Twelve separate teeth close into the stator ring of a ten-pole servo motor, and each tooth is a 45 mm stack of this sheet. From the motor's axis, the ring has a 67 mm bore around the rotor and a 118.1 mm outside diameter, pressed by the housing. The magnets put about 1 T into the air gap, alternating at up to 167 Hz. Each tooth takes 52 turns of 1.1 mm wire, wound before the ring is closed. An end insulator locates in the sheet by a tab of 3.9 × 1.9 mm, its long side along the radius, at 52 mm on the tooth's middle line. Neighbouring teeth must find each other without a fixture. The yearly need is 10.8 million sheets.

At 10.8 million a year this is a compound-die part, with holes and outline cut in one stroke so that the sheets stack true. I use M400-50A, 0.5 mm thick, 90 to a stack.

A twelfth of the bore is 17.5 mm. Less a 2.5 mm slot mouth, the shoe collects 15 mm of gap at 1 T. A 10 mm tooth then carries about 1.5 T, and the 9 mm yoke, which takes half the flux each way, about 0.8 T. At the joints the flat slot floor and the weld groove narrow the yoke to 6.4 mm, and it carries about 1.2 T there. The wire has the space between radii of 35.5 and 50 mm.

A round tongue of 2.8 mm on one joint face enters a 2.85 mm groove on the next tooth, at 55.5 mm radius. This is to line up the ring as the teeth slide together. A groove of 2.8 mm would leave no play over a 45 mm stack, and a slightly large tongue would hold the joint open; the extra 0.05 mm leaves 0.025 mm all round the tongue. Small half-round grooves on the back and at both joints keep weld seams below the housing's seat. A 4 × 2 mm slot takes the insulator's tab.

CAD program (OpenSCAD, mm):

```openscad
// Stator lamination.

$fn = 96;
RIM_FN = 720;  // for the bore and the outside

FLAT = 63;
STATOR_D = 118;
STATOR_BORE = 67;
SHRINK_FIT = 0.1;  // the frame goes on hot over epoxy, which fills the gap and sets at 150 C, so the seat stays tight up to that heat
SHEET = 0.5;
SLOTS = 12;
TOOTH_W = 10;
SHOE_R = 35.5;
YOKE_R = 50;
SLOT_MOUTH = 2.5;
TONGUE_D = 2.8;
TONGUE_R = 55.5;
STACK_GROOVE_D = 3;
JOINT_GROOVE_D = 1.6;
TONGUE_PLAY = 0.05;  // added to the groove, so that whole stacks slide together
LOCATOR = [4, 2];
LOCATOR_R = 52;
LINER_T = 0.25;

root = 2 * LINER_T;
joint = 180 / SLOTS;

// Across a tooth, how far it is to the middle of the slot, less half a gap.
function slot_edge(radius, gap) = radius * tan(joint) - gap / 2 / cos(joint);

// An outline about the tooth's middle, from its upper half.
function both_flanks(half) = concat(
    half,
    [for (i = [len(half) - 1 : -1 : 0]) [half[i][0], -half[i][1]]]
);

SHOE_TIP = [for (radius = [STATOR_BORE / 2 - 3, SHOE_R]) [radius, slot_edge(radius, SLOT_MOUTH)]];

// A tooth with its length of yoke, rounded at the tooth's roots
module tooth() {
    offset(r = -root) offset(delta = root)
        polygon(both_flanks(concat(
            SHOE_TIP,
            [[SHOE_R, TOOTH_W / 2], [YOKE_R, TOOTH_W / 2]],
            [for (radius = [YOKE_R, FLAT]) [radius, slot_edge(radius, 0)]]
        )));
}

module disc_at(radius, angle, diameter) {
    rotate(angle) translate([radius, 0]) circle(d = diameter);
}

module slot(size) {
    hull()
        for (side = [-1, 1])
            translate([side * (size[0] - size[1]) / 2, 0]) circle(d = size[1]);
}

// One sheet of a segment: a tooth with its length of yoke, tongued on one side and grooved on the other
module lamination() {
    linear_extrude(height = SHEET)
        difference() {
            union() {
                intersection() {
                    tooth();
                    circle(d = STATOR_D + SHRINK_FIT, $fn = RIM_FN);
                }
                disc_at(TONGUE_R, joint, TONGUE_D);
            }
            circle(d = STATOR_BORE, $fn = RIM_FN);
            disc_at(TONGUE_R, -joint, TONGUE_D + TONGUE_PLAY);

            // The welds lie in grooves, under the frame's seat
            disc_at(STATOR_D / 2, 0, STACK_GROOVE_D);
            for (angle = [joint, -joint])
                disc_at(STATOR_D / 2, angle, JOINT_GROOVE_D);

            translate([LOCATOR_R, 0]) slot(LOCATOR);
        }
}

lamination();
```
